A thin rod braces the leaf guard in front of each track of a paddy robot, and this bracket holds its upper end on the bridge, a 3 mm aluminium channel with a flat top and a front flange folded 25 mm down at an outer radius of 6 mm. From the channel's front top corner, an existing M6 bolt stands 16 mm back and slides 7.5 mm either way along the bridge, while the rod's M4 screw lies 10 mm ahead and 15 mm up, its spacer bearing on a face 6 mm outboard of the bolt's axis. On one side another arm is clamped by the same bolt, 8 mm above the bridge, and ends 6 mm behind the front face; the rod pulls forward and down at 52 degrees with up to 600 N, outdoors, and 20 are needed a year.

The bolt already clamps the bridge, so the bracket borrows it and moves with it when the track is shifted. Its toe is 8 mm high, which exactly fills the gap under the arm on the side that has one.

The rod's pull tips the bracket forward about the front end of the bridge's flat top, 6 mm behind the corner, with 600 N × 22 mm = 13 N m. The bolt, 10 mm further back, holds that with about 1.3 kN, which an M6 gives easily. A heel 14 mm long hangs down the front flange, bears on it, and keeps the bracket square to the bridge.

The profile is laser cut from 12 mm 6061 plate, so the bolt runs through the middle of the thickness and the outer face falls 6 mm outboard as asked. The rod's eye is a rounded lug 16 mm wide with a tapped M4 hole. A 4 mm fillet joins lug and toe, and ends clear of the arm. The 6.6 mm bolt hole is drilled through the toe after cutting.

CAD program (build123d, mm):

```python
"""Rod bracket."""

from build123d import *

FRONT = (1, 0, 0)
LEFT = (0, 1, 0)
UP = (0, 0, 1)
DOWN = (0, 0, -1)
BASE = (Align.CENTER, Align.CENTER, Align.MIN)
CLEAR = {3: 3.4, 4: 4.5, 5: 5.5, 6: 6.6}
OUTER_BOLT = (34, 9)
BRIDGE_Z = 345
BRIDGE_HALF = 50
OUTRIGGER_LIFT = 8
TONGUE_T = 6
STAY_T = 2 * OUTER_BOLT[1] - TONGUE_T
ROD_TOP = Vector(60, 360)
ROD_BRACKET_W, ROD_BRACKET_R, ROD_BRACKET_TOE, ROD_BRACKET_HEEL = OUTRIGGER_LIFT, 8, 26, 14  # it slides along the bridge with the front foot bolt


def at(x, y, z, way=UP, side=None):
    """A place whose z points that way. Its x points to the side given; without one, its y points up."""
    return Location(Plane((x, y, z), x_dir=side or (FRONT if way in (UP, DOWN) else Vector(UP).cross(Vector(way))), z_dir=way))


def rod_bracket_blank():
    """Lies flat; it hooks over the bridge's front corner, which is its origin."""
    eye, w = ROD_TOP - Vector(BRIDGE_HALF, BRIDGE_Z), ROD_BRACKET_W
    with BuildPart() as blank:
        with BuildSketch() as face:
            Polygon((-ROD_BRACKET_TOE, 0), (0, 0), (0, -ROD_BRACKET_HEEL), (w, -ROD_BRACKET_HEEL), (w, w), (-ROD_BRACKET_TOE, w), align=None)
            fillet([v for v in face.vertices() if v.X * v.Y < 0], 2)
            with Locations((eye.X, eye.Y - w / 2)):
                SlotCenterToCenter(w, 2 * ROD_BRACKET_R, rotation=90)
            fillet([face.vertices().sort_by_distance(corner)[0] for corner in ((0, w, 0), (w, 0, 0))], 4)
        extrude(amount=STAY_T)
    return blank.part


with BuildPart() as bracket:
    add(rod_bracket_blank())
    with Locations(ROD_TOP - Vector(BRIDGE_HALF, BRIDGE_Z)):
        Hole(2)
    with Locations(at(OUTER_BOLT[0] - BRIDGE_HALF, 0, STAY_T / 2, LEFT)):
        Cylinder(CLEAR[6] / 2, ROD_BRACKET_W, align=BASE, mode=Mode.SUBTRACT)

result = bracket.part
```
